In a pump's discharge valve, four spring-steel fingers 0.3 mm thick and 18 mm wide, at 22 mm pitch, lift off 14 mm holes and must be caught on every beat. Measured from the row of three M5 screws at 33 mm pitch that clamps them, the fingers start at 7 mm with 1.5 mm root radii, pass over the hole centres at 33 mm and end at 42 mm. The part to be designed limits their lift to between 2 and 3 mm at the hole centres and their bending stress to 300 MPa, in oily gas; yearly need is 1,200.

A finger that rolls onto a curve takes the curve's radius, so the radius sets the stress. The underside is bent at 122 mm: 193,000 × 0.15 / 122 = 237 MPa. The curve starts 9 mm from the screws, past the finger roots, and lifts 24² / (2 × 122) = 2.4 mm at the hole centres.

After 12° of curve, a straight 6 mm tip carries on to 40 mm, level with the far edge of the holes. The flat foot reaches 7 mm behind the screws and clamps the fingers' common strip.

It is one plate 84 mm wide, as wide as the four fingers together, cut by laser from 2 mm DC01 sheet with three 5.5 mm holes and given a single wide bend. Tumbling takes the burrs off the edges that the spring steel touches.

CAD program (build123d, mm):

```python
"""Reed stop."""

from build123d import *

OUTLETS = (-33, -11, 11, 33)
REED_W = 18
REED_SCREWS = (-33, 0, 33)
REED_ROOT = 7
REED_BACK = 7
REED_SPAN = 2 * OUTLETS[-1] + REED_W
STOP_T, STOP_FOOT, STOP_R, STOP_ANGLE, STOP_TIP = 2, REED_ROOT + 2, 120, 12, 6  # the fingers roll onto its curve at 240 MPa
DOWN = (Align.CENTER, Align.CENTER, Align.MAX)
CUT = Mode.SUBTRACT


def hole(d, depth):
    Cylinder(d / 2, depth, align=DOWN, mode=CUT)


with BuildPart() as stop:
    with BuildSketch(Plane.XZ):
        with BuildLine():
            foot = Line((-REED_BACK, 0), (STOP_FOOT, 0))
            bend = JernArc(foot @ 1, foot % 1, STOP_R + STOP_T, STOP_ANGLE)
            tip = PolarLine(bend @ 1, STOP_TIP, STOP_ANGLE)
            edge = PolarLine(tip @ 1, STOP_T, STOP_ANGLE + 90)
            back = PolarLine(edge @ 1, tip.length, STOP_ANGLE + 180)
            inner = JernArc(back @ 1, back % 1, STOP_R, -STOP_ANGLE)
            Polyline(inner @ 1, (-REED_BACK, STOP_T), foot @ 0)
        make_face()
    extrude(amount=REED_SPAN / 2, both=True)
    with Locations(*[(0, z, STOP_T) for z in REED_SCREWS]):
        hole(5.5, STOP_T)

result = stop.part
```
